- A toy quadcopter holds its height by an air-pressure sensor on its circuit board. Gusts from the rotors and direct light upset the reading; this piece shields the sensor.
- Datum: the board's upper face, z = 0.
- Sensor: about 1 mm high, with its port on top. The port must stay open to slow pressure changes and free of adhesive.
- Ceiling: a flat moulded seat at z 4.0, about 4 mm wide, directly above.
- The board is lowered onto the piece in assembly, with the aircraft upside down, so the piece must stay on the ceiling by itself.
- 5 to 35 °C, indoors and outdoors.
- 100,000 a year.

The shield has to pass slow pressure changes and damp fast ones, which open-cell polyurethane foam does. A closed-cell foam would seal the port. The foam is black, because a pale one would let light through its thin sides to the sensor.

The block is 4 x 5 mm and 4 mm thick, the full height from board to ceiling, so it surrounds the sensor and leaves no gap at the sides. The sensor sinks 1 mm into it, a quarter of its thickness. That keeps contact without pressing hard on the sensor, which would shift its reading.

Only the upper face has adhesive. It holds the foam to the ceiling while the board comes on, and the port meets bare foam. The piece is cut from sheet on a steel-rule die, with 0.5 mm corner radii.

The model, in build123d:

```python
"""Barometer foam."""

from build123d import *

FOAM_L, FOAM_W, FOAM_R, FOAM_T = 4, 5, 0.5, 4  # stuck in the canopy; the barometer sinks a quarter of the way into its bare face

with BuildPart() as foam:
    with BuildSketch():
        RectangleRounded(FOAM_L, FOAM_W, FOAM_R)
    extrude(amount=FOAM_T)

result = foam.part
```
